At a robot joint, a 114 mm housing turns in front of a link of the same diameter, at up to 180°/s. Between them lies a fixed collar, 111 mm across, with ten screw heads sunk into it. The part closes this seam against dust and splashes and hides the screws. One side rests on the link; 10.6 mm away, a 1.4 mm PTFE ring rubs on the turning housing and must be kept pressed against it. The gap can vary by 0.5 mm, and the PTFE wears. Fitters have to uncover the screws without taking the joint apart. Disinfectant is wiped over it daily. Yearly need: 1,500.

The part must stretch, spring sideways and withstand disinfectant. I mould it in EPDM of about 50 Shore A, as an endless ring without a joint that could leak. Its free bore is 110 mm, so it grips the 111 mm collar, yet it rolls over the 114 mm link to uncover the screws.

It is 11.3 mm wide when free and is pressed in by 0.7 mm, so 0.2 mm of squeeze remains when the gap is 0.5 mm too wide. A plain band would do this with about 2.5 MPa × 0.7/11.3 × 811 mm² = 126 N, and the PTFE would rub and wear under all of it. So the last 2.2 mm is a lip, 1 mm thick at its root and 0.6 mm at its tip. It leans outward, so it bends instead of being crushed, and follows the gap and the wear with little force. The outside is 114.6 mm when free and about 115.6 mm once stretched onto the collar, so it stands 0.8 mm proud of the housing all round. The lip needs a mould; a band cut from tube couldn't have it.

The model, in build123d:

```python
"""Large seam ring."""

import math
from types import SimpleNamespace
from build123d import *

LARGE = SimpleNamespace(
    name="Large", r=57, front=-60, neck=70, blend=10, ring=12, rim=54, slope=11,
    top=96, crown=6, cap_taper=3.4, cap_corner=5, cap_wall=2.4, bead=3.5, well=3.15, cap_posts=(90, 210, 330), clock=0,
    collar=55.5, pilot=51.5, throat=44, dowel_at=47.5, m=4, seam_screws=10, seam_screw=10,  # collar
    gear=55, seat=-29, gear_length=23.5, gear_circle=51, gear_screws=12, gear_screw=35,  # size 25 gear
    spline=42.5, spline_width=10, pitch=31.75, out_circle=38.5, out_screws=16, out_screw=25, glands=(46.5, 34.5),  # its output
    journal=15, wave=16, land=17.5, middle=16.5, brake_seat=14, shaft_bore=11.75, shoulder=13,  # motor shaft
    bearing=21, bearing_width=7, bulkhead=-19, seal=3.5, shim=20, hub=7, tube=10, tube_stock=22.225, tube_bore=8.5, tube_bearing=13.5,
    stator=42.5, shrink=0.05, stack=(-12, 6), winding=5.5, air_gap=31.5, rotor_bore=25.5,
    room=53.5, shield=(15, 22), shield_screws=(75, 180, 285), fine=3, shield_screw=12,
    brake=36, brake_length=12.5, brake_circle=32.5, brake_screw=14, flat=0.7, track=(17, 24.5), set_screw=3,
    post_circle=47, posts=(90, 210, 330), post_lengths=(22, 12, 20), plate=6, board=51,
    notch=42, notch_width=14, ways=dict(bus=343, motor=140, encoder=265, brake=45), neck_way=-4.75, lane=0,  # cable ways
    leg_pitch=7, leg=(10, -16.2, -24.4), peg=3, motor_pegs=(-10.05, 5.7),  # the bridge's transistors and shunts, and the pegs, from the Mega-Fit motor socket's pins
    onward="+48V", phase_pin=4, gauge=14, lead_pitch=2.5, amps=16, leads=dict(J1=77, J2=46, J3=72, J4=74, J5=69, J6=56, J7=57, J8=34),  # wires and their lengths
    plugs=dict(J1=(40, 11, 90), J2=(21, -20, 90), J3=(2, 25, 90), J4=(22, 23, 0), J5=(-11, -33, 0), J6=(3, -33, 0), J7=(43, -1, 90), J8=(20, -36, 0)),  # x, y and turn
    bus=dict(tube=[(2, 0, 12), (14, 0, 20), (30, -3, 21), (37, -13, 18)], J1=[(44, -11, 14), (41, 0, 23)], J2=[(30, -29, 10), (23, -26, 24)],
             J7=[(44, -7, 14)], J8=[(29, -31, 9), (22, -34, 14)], J3=[(-37, 27, 5)]),  # ways over the board
    pair=dict(by="Mini-Fit 2x3", at=(76, 0, -8), joint=(92, (58, -20, 8), (68, -30, -5)), link=(125, (108, 10, 28), (88, 30, 2))),  # the plug pair in the neck, and its two tails
)
SMALL = SimpleNamespace(
    name="Small", r=37, front=-48, neck=42, blend=7, ring=10, rim=28, slope=21,
    top=70, crown=5, cap_taper=1.8, cap_corner=4.5, cap_wall=2, bead=3, well=3.5, cap_posts=(150, 330), clock=30,
    collar=35.5, pilot=32, throat=25.5, dowel_at=28.7, m=3, seam_screws=8, seam_screw=8,  # collar
    gear=35, seat=-28, gear_length=16, gear_circle=32, gear_screws=8, gear_screw=25,  # size 14 gear
    spline=25, spline_width=6.5, pitch=17.8, out_circle=22, out_screws=8, out_screw=18, glands=(29, 19.5),  # its output
    journal=8.5, wave=9.5, land=11, middle=9.8, brake_seat=8, shaft_bore=6.75, shoulder=-3,  # motor shaft
    bearing=13, bearing_width=5, bulkhead=-21.5, seal=3, shim=11, hub=4, tube=6, tube_stock=12.7, tube_bore=4.75, tube_bearing=9,
    stator=25, shrink=0.04, stack=(-16.5, -8.5), winding=4, air_gap=17.5, rotor_bore=13,
    room=34, shield=(-1.5, 4), shield_screws=(45, 180, 255), fine=2.5, shield_screw=10,
    brake=23, brake_length=11, brake_circle=20, brake_screw=12, flat=0.4, track=(10.25, 17), set_screw=2,
    post_circle=28.5, posts=(60, 150, 240, 330), post_lengths=(20, 11, 15), plate=5.5, board=32,
    notch=26, notch_width=10, ways=dict(bus=346, motor=112, encoder=195, brake=285), neck_way=-8, lane=1.8,  # cable ways; bus and tool line share the tube
    leg_pitch=4.6, leg=(5.2, -10.5, -15.7), peg=1.7, motor_pegs=(-7.18, 2.5),  # the bridge's transistors and shunts, and the pegs, from the Nano-Fit motor socket's pins
    onward="+48V_FUSED", phase_pin=1, gauge=22, lead_pitch=1.5, amps=5, leads=dict(J1=67, J2=27, J3=74, J4=63, J5=53, J6=46, J7=71, J8=40),  # wires and their lengths
    plugs=dict(J1=(20.5, -8.25, 90), J2=(12.5, 5, 270), J3=(3.5, 15.5, 180), J4=(-1, -22.5, 0), J5=(-22, 1, 90), J6=(-18, -11, 90), J7=(12.3, 12, 0), J8=(-1, -15, 0)),  # x, y and turn
    bus=dict(tube=[(0, 0, 9), (-1, 6, 17), (6, 13, 19), (15, 9, 19), (22, -1, 18), (22, -7, 15)], J1=[(28.5, -3, 6), (28, 8, 6), (24.5, 15.5, 5)], J2=[(18, -19, 5), (14, -20, 3)],
             J7=[(27, -3, 11), (23, 9, 14), (15, 13, 14)], J8=[(17, -21, 6), (11, -20, 11), (2, -15, 14)], J3=[(-14, 26, 5), (-19, 20, 4)]),  # ways over the board
    pair=dict(by="Nano-Fit 2x3", at=(50, 0, -6), joint=(74, (37, -4, -2), (42, -19, -6)), link=(100, (84, 6, 22), (62, 20, -2))),  # the plug pair in the neck, and its two tails
)
BOARD = 1.6
SLIDE_RING, SLIDE_PROUD, STRETCH, PRELOAD = 1.4, 0.3, 0.5, 0.7  # rubber rings have their free bore and width: they grip the collar and press the slide ring on the housing
LIP_HEIGHT, LIP_ROOT, LIP_TIP, LIP_LEAN = 2.2, 1, 0.6, 1  # the seam ring's lip, which takes up the scatter of the gap and the slide ring's wear
THIN_BEARING = 4  # width of the cable tube's bearing
WAVE_WASHER = 1  # fitted height, under the front bearing's sliding outer ring
SHIM = 1.5
TRACK_HUB = 3.2
READ_GAP = 0.4
HEAD_HEIGHT = 3
for s in (LARGE, SMALL):
    s.seam = s.front - s.ring  # the output flange's face
    s.out = s.seat - s.gear_length - 0.5 - s.spline_width  # the circular spline's face
    s.nose = s.out - s.bearing_width  # the outer face of the front bearing
    s.tube_stop = s.nose - WAVE_WASHER
    s.hub_end = s.seam - s.hub
    s.screw_height = s.ring / 2 - 0.2  # seam screws above the collar's root
    s.plate_z = s.shield[1] + s.post_lengths[0]
    s.board_z = s.plate_z + s.plate + s.post_lengths[1]
    s.tube_end = s.board_z + BOARD + 1
    s.boss_z = s.board_z + BOARD + s.post_lengths[2]
    s.motor_track = s.plate_z - HEAD_HEIGHT - READ_GAP
    s.out_track = s.plate_z + s.plate + HEAD_HEIGHT + READ_GAP
    s.shim_z = s.motor_track - TRACK_HUB - SHIM  # the end of the brake hub
    s.tail, s.tube_tail = s.brake_seat - 0.3, s.tube - 0.2  # shaft and cable tube under the encoder hubs
    s.rear = s.shoulder + s.bearing_width  # the back of the rear bearing
    s.tube_z = s.plate_z + s.plate + 0.5 - THIN_BEARING  # the floor of the tube bearing's seat
    s.cap_screws = [angle + s.clock for angle in s.cap_posts]
    s.lead = (s.stator + s.air_gap) / 2  # where the phases leave the winding


def corners(points):
    """An outline whose corners (a, b, c) are chamfered by c."""
    out = []
    for k, p in enumerate(points):
        for q in (points[k - 1], points[(k + 1) % len(points)]) if len(p) == 3 else [None]:
            t = p[2] / math.dist(p[:2], q[:2]) if q else 0
            out.append((p[0] + t * (q[0] - p[0]), p[1] + t * (q[1] - p[1])) if q else p)
    return out


def turned(points, mode=Mode.ADD, at=Location()):
    """Revolves a half section (radius, z) about the Z axis of at."""
    with BuildSketch(Plane.XZ) as half:
        Polygon(*corners(points), align=None)
    revolve(half.sketch.moved(at), at.z_axis, mode=mode)


def seam_ring_section(s):
    bore, tip = s.collar - STRETCH, s.ring - SLIDE_RING + PRELOAD
    root = tip - LIP_HEIGHT
    return [(bore + LIP_LEAN, tip), (bore, root), (bore, 0), (s.r + SLIDE_PROUD, 0), (s.r + SLIDE_PROUD, root), (bore + LIP_ROOT, root), (bore + LIP_LEAN + LIP_TIP, tip)]


LARGE.units = dict(
    gear=("strain wave reducer, high-torque hat unit 25 with crossed roller bearing, 100 to 1, 87 N m, peak 204 N m, input bore 32 H6 with two flats", (150, 520, 350, 190, 110)),
    motor=("frameless torque motor 85 x 18, bore 51, 48 V, 1.9 N m, 3100 rpm", (228, 195, 156)),
    brake=("thin spring-applied brake 2 N m, 48 V 7 W, splined hub, bore 28 with two flats", (190, 42, 18, 30)),
    bearing=("sealed thin section bearing 6806-2RS, 30 x 42 x 7", 24), tube=("thin section bearing 6704, 20 x 27 x 4", 6), track=14, shim=7.5, rated=87, peak=200, speed=180)
SMALL.units = dict(
    gear=("strain wave reducer, high-torque hat unit 14 with crossed roller bearing, 100 to 1, 10 N m, peak 36 N m, input bore 19 H6 with two flats", (38, 160, 70, 42, 22)),
    motor=("frameless torque motor 50 x 8, bore 26, 48 V, 0.25 N m, 5000 rpm", (40, 43, 32)),
    brake=("thin spring-applied brake 0.3 N m, 48 V 4 W, splined hub, bore 16 with two flats", (60, 16, 6, 13)),
    bearing=("sealed thin section bearing 6803-2RS, 17 x 26 x 5", 8), tube=("thin section bearing 6701, 12 x 18 x 4", 3), track=8, shim=2.1, rated=10, peak=36, speed=225)
s = LARGE
points = seam_ring_section(s)

with BuildPart() as piece:
    turned(points)

result = piece.part
```
